Thin plastic skins cover a small aircraft's wing, and between them this strip keeps both from rippling in heat and gusts. It stands upright at 60 per cent of the chord, from 187 to 845 mm out from the centreline, and runs aft at 24 degrees to the span. The skins' inner faces are 29.7 mm apart at the inner end and 22.5 at the outer. Three plywood ribs, 3 mm thick and square to the span, cross it with their inboard faces at 344, 512 and 680 mm out. They are slotted from below up to mid-height and are lowered onto it. Air loads are near 0.4 kPa. Every gram counts, and 120 are needed a year.

The strip only has to hold two skins apart and together, so stiffness per gram matters and strength hardly does. I cut it from 3 mm rigid foam. Its volume is about 55 cm³, some 4 g in foam of 0.07 g/cm³; in plywood it would be about 36 g.

Flat sheet and a knife plotter suit a part that is all outline. I keep it off the laser, because much rigid foam of this density is PVC, which gives off poisonous hydrogen chloride in the beam. It is 722 mm long and tapers from 29.2 to 22.0 mm high, which leaves about a quarter of a millimetre for glue at each skin. Three slots, open at the top and reaching just past mid-height, take the ribs in half-laps. They are 4.9 mm wide, not 3, because the ribs cross at an angle and both sheets have square-cut edges. Once the laps are together, ribs and strip hold each other upright while the skins go on.

The model, in CadQuery:

```python
"""Web D, lying flat: x runs along the strip from its inner end, 187 mm out from the centreline; y is the height from the propeller's axis, which lies above the strip; z is the sheet's thickness."""

import math
import cadquery as cq

PLY = 3
JOINT_Y, TIP_Y = 160, 1240
ROOT = (-320, -21, -683, -24.5, 30, 22)
TIP = (-913, -14.5, -1097, -12.5, 18, 14)
FOIL = [(0, 0), (0, 0.5), (0.04, 1.59), (0.11, 0.96), (0.6, 0.75), (1, 0)]  # Bezier points: share of the chord, share of the height
EDGE = 0.85
BOND = 0.9
RIB_Y = (344, 512, 680, 846, 1040)
SPAR_Y = (187, 1214)
WEBS = [(0.61, 187, 845), (0.685, 187, 845), (0.745, 240, 845), (0.8, 187, 845), (0.853, 187, 845), (0.902, 187, 845), (0.951, 187, 845),
        (0.61, 908, 1214), (0.704, 908, 1170)]


def foil_point(y, u, face, inset=0):
    """The left wing's upper (face 1) or lower (-1) surface; u runs from 0 at the nose to 1 at the trailing edge."""
    def outer(y, u):
        nose_x, nose_z, tail_x, tail_z, above, below = (a + (b - a) * (y - JOINT_Y) / (TIP_Y - JOINT_Y) for a, b in zip(ROOT, TIP))
        s, f = (sum(math.comb(5, k) * u ** k * (1 - u) ** (5 - k) * p[i] for k, p in enumerate(FOIL)) for i in (0, 1))
        return cq.Vector(nose_x + s * (tail_x - nose_x), y, nose_z + s * (tail_z - nose_z) + face * (f * (above if face > 0 else below) + s * EDGE))
    p = outer(y, u)
    normal = (outer(y + 1, u) - p).cross(outer(y, u + 1e-5) - outer(y, u - 1e-5)).normalized() * face
    return p - cq.Vector(normal.x, 0, normal.z) * (inset / (normal.x ** 2 + normal.z ** 2))


def foil_middle(y, u):
    return (foil_point(y, u, 1) + foil_point(y, u, -1)) * 0.5


def spar_way(u, ys):
    """The direction of a web, out along the span."""
    a, b = (foil_point(y, u, 1) for y in ys)
    return cq.Vector(b.x - a.x, b.y - a.y, 0).normalized()


def half_lap(u):
    """Width of the slots in which a rib and a swept web cross."""
    way = spar_way(u, SPAR_Y)
    return round(PLY * (1 - way.x) / way.y + 0.25, 1)


def web(u, ys, inset):
    """A web along the span, slotted from above for the ribs that cross it."""
    way = spar_way(u, ys)
    flat = lambda p: ((p.y - ys[0]) / way.y, p.z)
    outline = [flat(foil_point(y, u, face, inset)) for y, face in ((ys[0], -1), (ys[1], -1), (ys[1], 1), (ys[0], 1))]
    slots = [flat(foil_middle(y + PLY / 2, u) - cq.Vector(0, 0, 0.1)) for y in RIB_Y if ys[0] < y < ys[1]]
    return (
        cq.Workplane("XY")
        .polyline(outline).close()
        .extrude(PLY)
        .cut(cq.Workplane("XY").pushPoints(slots).rect(half_lap(u), 40, centered=(True, False)).extrude(PLY))
    )


k = 3

u, *ys = WEBS[k]

result = web(u, ys, BOND + 0.2 * u)  # further aft, the square edge meets a steeper skin
```
